We need a link between a jack's screw and its folding crank. Put the datum where the screw's upright axis meets the crank's pivot axis, which runs front to back.

The screw's 19.9 mm stem ends 6.9 mm below the datum, with a 3 mm chamfer round its end. An M8 bolt crosses it left to right, 23 mm below. A washer lies round the stem with its upper face 32 mm below; the link rests on it when the jack hangs, with a little end play.

The crank is a 12.7 mm bar that turns on the pivot axis. Its head and its cross pin leave 29 mm between them, from 18.5 mm behind the datum to 10.5 mm in front. At 29 mm in front the bar turns left and falls at 39°; there it needs a rest for winding. It folds up and over to the right, so keep the right front clear. Torque is 70 N m. Outdoors; 20,000 a year.

A U of strip does all of this in one piece: its closed end wraps the bar and its legs straddle the stem. I blank it from 3.5 mm C45, press it, pierce it after forming so that the bolt holes line up, then harden and zinc plate it.

The loop has a 6.55 mm radius, 0.2 mm more than the bar, and is 28 mm long. The bar bears on both its ends, so 70 N m makes a pair of forces of about 2.5 kN. A shorter loop would raise them.

Below the loop the legs are hollowed to a 10.15 mm radius and hug the stem. They carry 8.3 mm holes for the M8 bolt and end 31.8 mm below the datum, which leaves 0.2 mm over the washer. The left leg reaches forward to a notch of 6 mm radius that cradles the falling bar. The right leg has no such shoulder, so the crank can fold past.

CAD program (FreeCAD, mm):

```python
"""Yoke."""

from math import cos, radians, tan
import FreeCAD as App
import Part
from FreeCAD import Vector

BEARING_BORE = 20
PIVOT_Z, BAR_D = 606, 12.7
LOOP_R, HOLLOW_R, HOLLOW_TOP, HOLLOW_FILLET = BAR_D / 2 + 0.2, BEARING_BORE / 2 + 0.15, -10.5, 6
YOKE_T, YOKE_W, YOKE_DROP, YOKE_CORNER = 3.5, 28, 31.8, 6
LOOP_FRONT, LOOP_BACK = -10, 18
BOLT_HOLE = 8.3
BOLT_Z = 583
ARM_OFFSET = 29
SLANT_ANGLE = 39
LEDGE_Z = -9
REST_FRONT, CRADLE_R = -ARM_OFFSET - 2, 6
REST_Z = -(LOOP_R + YOKE_T) * tan(radians(SLANT_ANGLE)) - (BAR_D / 2 + 0.1) / cos(radians(SLANT_ANGLE))


def yoke_form(skin, length, drop):
    """The room inside the yoke, grown by skin: a U for the crank, hollowed for the stem."""
    loop_r, hollow_r = LOOP_R + skin, HOLLOW_R + skin
    diagonal = hollow_r * cos(radians(45))
    foot, corner = Vector(0, 0, -drop), Vector(0, hollow_r, -drop)
    shoulder, top = Vector(0, hollow_r, HOLLOW_TOP), Vector(0, 0, HOLLOW_TOP + hollow_r)
    hollow = Part.Face(Part.Wire([
        Part.LineSegment(foot, corner).toShape(),
        Part.LineSegment(corner, shoulder).toShape(),
        Part.Arc(shoulder, Vector(0, diagonal, HOLLOW_TOP + diagonal), top).toShape(),
        Part.LineSegment(top, foot).toShape(),
    ])).revolve(Vector(0, 0, 0), Vector(0, 0, 1), 360)

    y = -length / 2
    right_foot, right = Vector(loop_r, y, -drop), Vector(loop_r, y, 0)
    left, left_foot = Vector(-loop_r, y, 0), Vector(-loop_r, y, -drop)
    loop = Part.Face(Part.Wire([
        Part.LineSegment(right_foot, right).toShape(),
        Part.Arc(right, Vector(0, y, loop_r), left).toShape(),
        Part.LineSegment(left, left_foot).toShape(),
        Part.LineSegment(left_foot, right_foot).toShape(),
    ])).extrude(Vector(0, length, 0))

    form = loop.fuse(hollow).removeSplitter()
    # the edges where the hollow leaves the flat sides of the U
    seams = [
        edge for edge in form.Edges
        if edge.BoundBox.XLength < 0.1
        and abs(abs(edge.BoundBox.Center.x) - loop_r) < 0.1
        and edge.BoundBox.YMin > -hollow_r
        and edge.BoundBox.YMax < hollow_r
    ]
    return form.makeFillet(HOLLOW_FILLET - skin, seams)


half = YOKE_W / 2
back = [(half, -YOKE_DROP), (half, half - LOOP_BACK - LOOP_R), (LOOP_BACK, -LOOP_R), (LOOP_BACK, half)]
front = [(LOOP_FRONT, half), (LOOP_FRONT, LEDGE_Z), (-half, LEDGE_Z), (CRADLE_R - ARM_OFFSET, REST_Z + CRADLE_R / 2),
         (REST_FRONT, REST_Z + CRADLE_R / 2), (REST_FRONT, -YOKE_DROP)]

cradle = Part.makeCylinder(
    CRADLE_R, 2 * YOKE_W, Vector(-YOKE_W, -ARM_OFFSET, REST_Z + CRADLE_R), Vector(1, 0, 0)
)
outline = [Vector(-YOKE_W, y, z) for y, z in back + front]
side = Part.Face(Part.makePolygon(outline + outline[:1])).extrude(Vector(2 * YOKE_W, 0, 0))
bottom_edges = [
    edge for edge in side.Edges
    if edge.BoundBox.XLength > YOKE_W and edge.BoundBox.ZMax < -YOKE_DROP + 0.1
]
side = side.makeFillet(YOKE_CORNER, bottom_edges)
ledge_corner = Vector(0, LOOP_FRONT, LEDGE_Z)
ledge_edges = [edge for edge in side.Edges if (edge.CenterOfMass - ledge_corner).Length < 0.1]
side = side.makeFillet(YOKE_T / 2, ledge_edges).cut(cradle)

bolt = Part.makeCylinder(
    BOLT_HOLE / 2, 2 * YOKE_W, Vector(-YOKE_W, 0, BOLT_Z - PIVOT_Z), Vector(1, 0, 0)
)

yoke = yoke_form(YOKE_T, 3 * YOKE_W, 2 * YOKE_DROP).cut(yoke_form(0, 3 * YOKE_W, 2 * YOKE_DROP))
yoke = yoke.common(side)
# the far leg has no shoulder
yoke = yoke.cut(Part.makeBox(YOKE_W, YOKE_W, 3 * YOKE_DROP, Vector(0, -half - YOKE_W, -1.5 * YOKE_DROP)))
yoke = yoke.cut(bolt).removeSplitter()

result = yoke
Part.show(result)
```
